- Carries a winding head that circles a fixed tether spool, and turns it from a gearmotor below.
- Datum: underside of the lower bearing, z up.
- Two 12 x 21 x 5 bearings, at z 0 to 5 and z 12 to 17, sit in a fixed post.
- Motor shaft: 8 mm, with a flat 3 mm from its axis. It comes up from below and ends at z 15.3. It may carry torque only, no side load.
- Head hub: 12 mm bore from z 17 to 38.8. One M4 set screw at z 28 holds it, and the head must lift off for a new spool.
- 0.6 N m at 400 rpm, 1.8 N m at peak; the head weighs about 1.1 kg.
- Splashes.
- 6 a year.

If the head sat straight on the motor shaft, every tug of the tether would bend the gearmotor's output. So the spindle takes the side loads into its own two bearings, and the motor only turns it.

It is a hollow shaft, 39 mm long, turned from 303, which cuts easily and doesn't rust. The bore follows the motor shaft's flatted shape with 0.2 mm of play, so the shaft floats in it and small errors of alignment do no harm. The bore is broached right through, because a blind flatted hole is hard to cut.

A 14.5 mm collar, 7 mm long, keeps the bearings' inner rings apart. Above them the diameter drops by 0.03 mm, so the hub slides off by hand.

The set screw needs a flat. I put it on the same side as the bore's flat, where 2.1 mm of wall remains. Over the round part of the bore it would be 1.1 mm.

The model, in CadQuery:

```python
"""Head spindle. Here z is the height above the ground: the underside of the lower bearing, the brief's z 0, lies at 372.7."""

import math

import cadquery as cq

WINDER_POST_TOP = 391
WINDER_SHAFT = 8
WINDER_FLAT = 3
HEAD_BEARING = (12, 21, 5)
HEAD_BEARING_Z = (372.7, 384.7)
SPINDLE_TOP = 411.5
SPINDLE_FLAT = 5.2
SPINDLE_PLAY = 0.2
SUN_WIDE = 6

HUB_NECK = HEAD_BEARING_Z[1] + HEAD_BEARING[2]
HUB_LOW = WINDER_POST_TOP + SUN_WIDE + 0.5
SPINDLE_LOW = HEAD_BEARING_Z[0] - 0.2

seat_r = HEAD_BEARING[0] / 2
neck_r = (HEAD_BEARING[0] - 0.03) / 2
collar_r = 14.5 / 2
HEAD_SPINDLE = [
    (0, SPINDLE_LOW),
    (seat_r - 0.3, SPINDLE_LOW),
    (seat_r, SPINDLE_LOW + 0.3),
    (seat_r, HEAD_BEARING_Z[0] + HEAD_BEARING[2]),
    (collar_r, HEAD_BEARING_Z[0] + HEAD_BEARING[2]),
    (collar_r, HEAD_BEARING_Z[1]),
    (seat_r, HEAD_BEARING_Z[1]),
    (seat_r, HUB_NECK),
    (neck_r, HUB_NECK + 0.3),
    (neck_r, SPINDLE_TOP - 0.5),
    (neck_r - 0.5, SPINDLE_TOP),
    (0, SPINDLE_TOP),
]


def spindle_bore():
    """The D-shaped bore for the winder shaft, over the full length of the spindle."""
    r = (WINDER_SHAFT + SPINDLE_PLAY) / 2
    flat = WINDER_FLAT + SPINDLE_PLAY / 2
    x = math.sqrt(r**2 - flat**2)
    return (
        cq.Workplane("XY", origin=(0, 0, SPINDLE_LOW))
        .moveTo(-x, flat)
        .threePointArc((0, -r), (x, flat))
        .close()
        .extrude(SPINDLE_TOP - SPINDLE_LOW)
    )


# the flat on the upper end
spindle_flat = cq.Workplane("XY", origin=(0, SPINDLE_FLAT, HUB_LOW)).box(
    2 * HEAD_BEARING[0],
    HEAD_BEARING[0] - SPINDLE_FLAT,
    SPINDLE_TOP - HUB_LOW,
    centered=(True, False, False),
)

spindle = (
    cq.Workplane("XZ")
    .polyline(HEAD_SPINDLE)
    .close()
    .revolve(360, (0, 0), (0, 1))
    .cut(spindle_bore())
    .cut(spindle_flat)
)

result = spindle
```
